A linear module is greased through two holes in the side of its aluminium body. Each hole needs a closure that a fitter can take out and put back many times.

Depths are measured from the body's outer face:
- The hole is 15 mm across to a depth of 4 mm, then 11 mm across to the inside of the wall at 10 mm. The step has a 0.4 mm lead-in.
- A carriage runs past inside, 11 mm deep, and must never touch the closure.
- Nothing may stand out from the outer face.
- A groove, 7 mm wide and 3.5 mm deep, runs along that face through the hole's centre.
- It keeps out dust and small chips. There is no pressure.
- It meets lithium grease and ordinary workshop temperatures.
- 1,200 are needed a year.

The closure has to seal, sit flush and come out again, so I let a soft stem grip the hole and use no thread. A small blade in the groove levers it out. Nitrile rubber stands the grease, and at 1,200 a year a small mould is worthwhile.

The head is 14.8 mm across and 4 mm deep, so it fills the counterbore loosely and its face is flush. Below it the stem is 11.6 mm across for 2.8 mm. That is 0.6 mm more than the bore, and this squeeze both seals and holds. The last 2.2 mm taper at 10° to find the lead-in.

A solid stem would be stiff to push in, so I core it from behind to 8 mm across, which leaves a wall of about 1.8 mm that can give and a 2 mm front. The whole cap is 9 mm long. It ends inside the wall, 2 mm short of the carriage.

CAD program (build123d, mm):

```python
"""Service cap. Its face lies at z = 0; the soft stem is squeezed in the service hole."""

import math
from build123d import *

SERVICE_D = 15
SERVICE_DEPTH = 4
SERVICE_BORE = 11
DRAFT = 1
DRAFT_SLOPE = math.tan(math.radians(DRAFT))
PLUG_L, PLUG_CORE, PLUG_FRONT = 9, 8, 2  # service cap
PLUG_SEAT, PLUG_PRESS, PLUG_TAPER = 2.8, 0.6, 10
HIGH = (Align.CENTER, Align.CENTER, Align.MAX)

with BuildPart() as cap:
    Cone(SERVICE_D / 2 - 0.1, SERVICE_D / 2 - 0.1 - SERVICE_DEPTH * DRAFT_SLOPE, SERVICE_DEPTH, align=HIGH)
    Cylinder((SERVICE_BORE + PLUG_PRESS) / 2, SERVICE_DEPTH + PLUG_SEAT, align=HIGH)
    extrude(cap.faces().sort_by(Axis.Z)[0], amount=PLUG_L - SERVICE_DEPTH - PLUG_SEAT, taper=PLUG_TAPER)
    with BuildSketch(Plane.XY.offset(-PLUG_L)):
        Circle(PLUG_CORE / 2)
    extrude(amount=PLUG_L - PLUG_FRONT, taper=DRAFT, mode=Mode.SUBTRACT)

result = cap.part
```
